- Side arm of a camera gimbal; the same part should serve left and right.
- Datum: tilt axis, and the head's middle plane; y outward, z up.
- Head: 28 to each side of the middle. It turns in a bearing of 10 × 19 × 5.
- Base: flat side at y 34, from z 46 to 71, with pilot holes for 2.2 tapping screws at x ±16.5, z 55 and 63, and a 6 mm lead hole at z 64.5.
- Left side: motor 28 across and 8 long, from y 36 outward, and a driver board 20 × 18 × 3 above it. Right side: encoder in the same space.
- A cover closes the outside from y 40, with screws at x ±16.5, z 19. It has 4.8 holes over the heads of the arm's own screws, which stand 0.3 proud.
- Load: 40 N at the bearing in a hard landing.
- 240 a year.

Bearing, motor and leads set this arm; the load hardly does. 40 N on a 55 mm lever is 2.2 N m, and the 50 mm wide arm takes it at about 1 MPa fore and aft, or about 10 MPa sideways, where it is thinnest.

The thickness adds up along the axis: 5 mm for the bearing, 1 mm of shoulder and 4 mm of recess for the motor make 10. The inner face stands at y 30, 2 mm from the head. Above z 46 the arm is stepped to 6 mm, so that it laps the base's side, and four screws with sunk heads hold it there.

A pocket takes the driver board, and a groove 8 mm wide leads its wires up to the base's hole. The outline and all features are symmetric fore and aft, so one part turned round serves the other side.

I print it in PA12, then mill the 19.05 bearing seat, because a printed bore isn't true enough for a thin bearing. The 28.1 motor recess has to be milled too, centred on that seat: a printed one can be 0.3 mm out, and the motor has only 0.1 mm of play in it and 0.3 mm of air round its rotor. The program draws both at their finished size, so the print must leave 0.5 mm on their walls for the cutter.

CAD program (CadQuery, mm):

```python
"""Fork arm."""

import cadquery as cq

BASE_Z = (61, 71)
ARM_WIDTH = 50
ARM_DROP = 11
ARM_Y = (30, 34, 40)
ARM_SCREWS = [(16.5 * i, z) for i in (1, -1) for z in (55, 63)]
ARM_COVER_SCREWS = [(16.5, 19), (-16.5, 19)]
TILT_BEARING, TILT_MOTOR = (10, 19, 5), (16, 28, 8)  # bearing 6800; rotor, stator, length
PILOT_22 = 1.7


def flank(y):
    """A side view's plane (x, z); it extrudes toward -y."""
    return cq.Workplane("XZ", origin=(0, y, 0))


inner, step, outer = ARM_Y
half = ARM_WIDTH / 2
step_z = BASE_Z[0] - 15.1
slot_top = BASE_Z[0] + 6

arm = (
    flank(outer)
    .moveTo(-half, BASE_Z[1])
    .lineTo(-half, -ARM_DROP)
    .threePointArc((0, -ARM_DROP - half), (half, -ARM_DROP))
    .lineTo(half, BASE_Z[1])
    .close()
    .extrude(outer - inner)
    .faces(">Y").edges("not >Z").fillet(1.5)
)

# step for the base, and the bearing's seat
arm = (
    arm.copyWorkplane(flank(inner))
    .moveTo(0, (step_z + 80) / 2).rect(60, 80 - step_z).cutBlind(inner - step)
    .moveTo(0, 0).circle((TILT_BEARING[1] + 0.05) / 2).cutBlind(-TILT_BEARING[2])
)

arm = (
    arm.copyWorkplane(flank(outer))
    .moveTo(0, 0).circle((TILT_BEARING[1] - 2) / 2).cutBlind(outer - inner)
    .moveTo(0, 0).circle((TILT_MOTOR[1] + 0.1) / 2).cutBlind(4)
    # cable way, and the driver board's pocket
    .moveTo(0, slot_top / 2).rect(8, slot_top).cutBlind(5)
    .moveTo(0, (18 + 39) / 2).rect(22, 39 - 18).cutBlind(outer - inner - 2)
    .moveTo(0, BASE_Z[0] + 3.5).circle(6 / 2).cutBlind(outer - inner)
    # screws
    .pushPoints(ARM_SCREWS).circle(2.5 / 2).cutBlind(outer - inner)
    .pushPoints(ARM_SCREWS).circle(4.8 / 2).cutBlind(1.5)
    .pushPoints(ARM_COVER_SCREWS).circle(PILOT_22 / 2).cutBlind(7)
)

result = arm
```
